Inside a toy gearbox, two acetal shaft halves leave the case on opposite sides and must turn as one. This part ties them together. Their inner faces are 6.9 mm apart. Each half offers at least 17 mm of depth, and its slimmest section is 5.4 mm across with flats 3.7 mm apart. Between them a separate gear, 6.6 mm long with a 2.6 mm bore, runs free on this part at about 530 rpm and has to be slid on over one end. When one arm of the toy is held, the full 0.176 N·m passes through. It lives in grease, and 100,000 are needed a year.

The gear needs a round bearing and the two shaft halves need a grip that can't slip, so the axle is round in the middle and square at both ends. It is cut from 2.5 mm C10C wire and cold-formed, which suits 100,000 a year and wastes almost nothing. Plating follows.

The ends measure 2 mm over their flats, and their corners stay on the wire's 2.5 mm circle. The gear's 2.6 mm bore therefore passes over them. The round land is 6.9 mm long, the full gap between the halves.

Acetal sets the length of the squares. Each has four flats 1.5 mm wide and 11.5 mm long, which press on the plastic with about 21 MPa at 0.176 N·m. That makes 30 mm in all. The steel itself is easy: 176 / (0.208 × 2³) = 106 MPa in shear. Around the square, 0.85 mm of plastic remains under the shaft's flats. Both ends are alike, so the axle can't be fitted the wrong way round.

CAD program (CadQuery, mm):

```python
"""Output axle. Both ends are alike; the second gear slides over one of them onto the round land."""

import cadquery as cq

END_PLAY = 0.15
SECOND_H = 6.6
AXLE_D, AXLE_AF, AXLE_L = 2.5, 2, 30  # round under the second gear, square in both hubs
AXLE_LAND = SECOND_H + 2 * END_PLAY


def axle_square(grow):
    """The section of the axle's ends: four flats on the round wire."""
    return (
        cq.Sketch()
        .circle((AXLE_D + grow) / 2)
        .rect(AXLE_AF + grow, AXLE_AF + grow, mode="i")
    )


axle = (
    cq.Workplane("XY")
    .placeSketch(axle_square(0))
    .extrude(AXLE_L / 2, both=True)
    .union(cq.Workplane("XY").cylinder(AXLE_LAND, AXLE_D / 2))
)

result = axle
```
